- Sits permanently across the 240 V AC input of a thyristor regulator, behind its fuse, and takes the edge off fast voltage steps.
- A failure must not start a fire.
- Mounts in two 1.1 mm holes 22.5 mm apart in a 1.6 mm board. Datum: midway between them, on the board's top.
- Free space from the datum: 15 mm each way along the holes and 4.5 mm each way across them.
- Potting resin surrounds the lowest 5.5 mm.
- Air at 60 °C, vibration to 5 g.
- Needed: 20,000 a year.

A part that stays across the line must be a safety type, so I buy an X2 film capacitor, 220 nF and rated 305 V AC. At 240 V and 50 Hz it passes 240 x 314 x 220 nF = 17 mA, which is a negligible load.

The boxed form has a flat base and stands on the board without forming its leads. It is 26.5 mm long, 7 mm wide and 16.5 mm high. Along the holes it takes 13.25 of the 15 mm on each side, and across them 3.5 of the 4.5 mm.

The leads are 0.8 mm thick at 22.5 mm pitch and reach 1.6 mm below the board. The resin holds the lowest third of the box, so vibration doesn't work on the solder joints.

The model, in CadQuery:

```python
"""Line capacitor."""

import cadquery as cq

LEAD_L = 3.2
X_CAPACITOR = dict(size=(26.5, 7, 16.5), pitch=22.5, lead=0.8)


def make_box_capacitor(size, pitch, lead):
    body = (
        cq.Workplane("XY")
        .box(*size, centered=(True, True, False))
        .edges("|Z or >Z")
        .fillet(0.4)
    )
    leads = (
        cq.Workplane("XY")
        .rarray(pitch, 1, 2, 1)
        .circle(lead / 2)
        .extrude(-LEAD_L)
    )
    return body.union(leads)


result = make_box_capacitor(**X_CAPACITOR)
```
